A robot's knee is driven from higher up in the thigh. We need the bar that joins the drive's crank to the lever on the shin, two a robot and 100 a year.

The two pins are parallel, 16 mm in diameter and 198 mm apart. At each end a dry bush, 16 x 18 x 10, presses into your part and turns on the pin. Each end works in a fork 10.5 mm wide.

The bar pulls 8.3 kN in a full squat. If the drive gives its peak at either end of travel, it pulls 18.3 kN.

With the leg straight, the crank's core comes to 12 mm from the bar's centre line, at 19 mm from the upper pin. The forks' floors are at least 22 mm from the pins. It works dry, under a cover.

At 18.3 kN the eyes decide. An outside radius of 14.5 mm round an 18 mm bore leaves 11 mm of width. At 10 mm thickness that is 110 mm², or 166 MPa, well inside what 7075 bears. Steel would be heavier for no gain.

The thickness equals the bush's length, so the bush is backed over its whole width, and 0.25 mm stays free on each side in the fork.

Between the eyes I narrow the bar to 18 mm: 180 mm² and 102 MPa. The crank asks for this too. A bar as wide as its eyes would hit the core, which comes to 12 mm from the centre line. The waist is almost down to its 9 mm half width there.

Both ends are alike, so the bar cannot be fitted wrong way round. It is milled from plate, both bores in one clamping to hold the 198 mm.

CAD program (build123d, mm):

```python
"""Knee link."""

import math
from build123d import *

THIGH = 430
KNEE_DRIVE_Z = -232
LEVER_EYE = 15
LINK_T = 10
LINK_HALF = 9
LINK_BUSH_D = 18
CUT = Mode.SUBTRACT


def across(axis, at):
    """The sketch plane square to an axis: x shows (y, z), y shows (x, z), z shows (x, y)."""
    return {"x": Plane.YZ.offset(at), "y": Plane.XZ.offset(-at), "z": Plane.XY.offset(at)}[axis]


def outline(*corners):
    """A polygon sketch; a third number rounds that corner."""
    if sum(a[0] * b[1] - a[1] * b[0] for a, b in zip(corners, corners[1:] + corners[:1])) < 0:
        corners = corners[::-1]
    bends = []
    for before, corner, after in zip(corners[-1:] + corners[:-1], corners, corners[1:] + corners[:1]):
        tip = Vector(corner[:2])
        if len(corner) == 2:
            bends.append([tip])
            continue
        back, on = (Vector(before[:2]) - tip).normalized(), (Vector(after[:2]) - tip).normalized()
        half = math.radians(back.get_angle(on)) / 2
        reach = corner[2] / math.tan(half)
        bends.append([tip + back * reach, tip + (back + on).normalized() * corner[2] * (1 / math.sin(half) - 1), tip + on * reach])
    with BuildSketch(mode=Mode.PRIVATE) as sketch:
        with BuildLine():
            for bend, following in zip(bends, bends[1:] + bends[:1]):
                if len(bend) == 3:
                    ThreePointArc(*bend)
                if (following[0] - bend[-1]).length > 1e-6:
                    Line(bend[-1], following[0])
        make_face()
    return sketch.sketch


def both_sides(*corners):
    """The corners of a symmetric outline, from those of its right half."""
    return [*corners, *((-c[0], *c[1:]) for c in reversed(corners) if c[0])]


def pad(sketch, axis, start, end, mode=Mode.ADD):
    """Extrudes a sketch along an axis, from start to end."""
    way = {"x": (1, 0, 0), "y": (0, 1, 0), "z": (0, 0, 1)}[axis]
    return extrude(across(axis, min(start, end)) * sketch, abs(end - start), dir=way, mode=mode)


def spin(corners, place=Location(), mode=Mode.ADD):
    """Revolves a profile of (radius, height) about the z axis of a place."""
    plane = Plane(place)
    return revolve(place * (Plane.XZ * outline(*corners)), Axis(plane.origin, plane.z_dir), mode=mode)


def hole(places, diameter, depth, head=0.0, sunk=0.0):
    """Holes that go down from each place, with a counterbore if head is given."""
    profile = [(0, 0), (head / 2, 0), (head / 2, -sunk), (diameter / 2, -sunk)] if head else [(0, 0), (diameter / 2, 0)]
    sink(places, [*profile, (diameter / 2, -depth), (0, -depth)])


def sink(places, profile):
    with BuildPart(mode=Mode.PRIVATE) as cutter:
        spin(profile)
    with Locations(*places):
        add(cutter.part, mode=CUT)


def on_plate(points, height):
    return [Pos(u, v, height) for u, v in points]


LINK_LENGTH = THIGH + KNEE_DRIVE_Z

r = LEVER_EYE - 0.5
with BuildPart() as part:
    pad(outline(*both_sides((r, -r, r), (r, 5, 20), (LINK_HALF, 20, 20), (LINK_HALF, LINK_LENGTH - 20, 20), (r, LINK_LENGTH - 5, 20), (r, LINK_LENGTH + r, r))), "z", 0, LINK_T)
    hole(on_plate([(0, 0), (0, LINK_LENGTH)], LINK_T), LINK_BUSH_D, LINK_T)

result = part.part
```
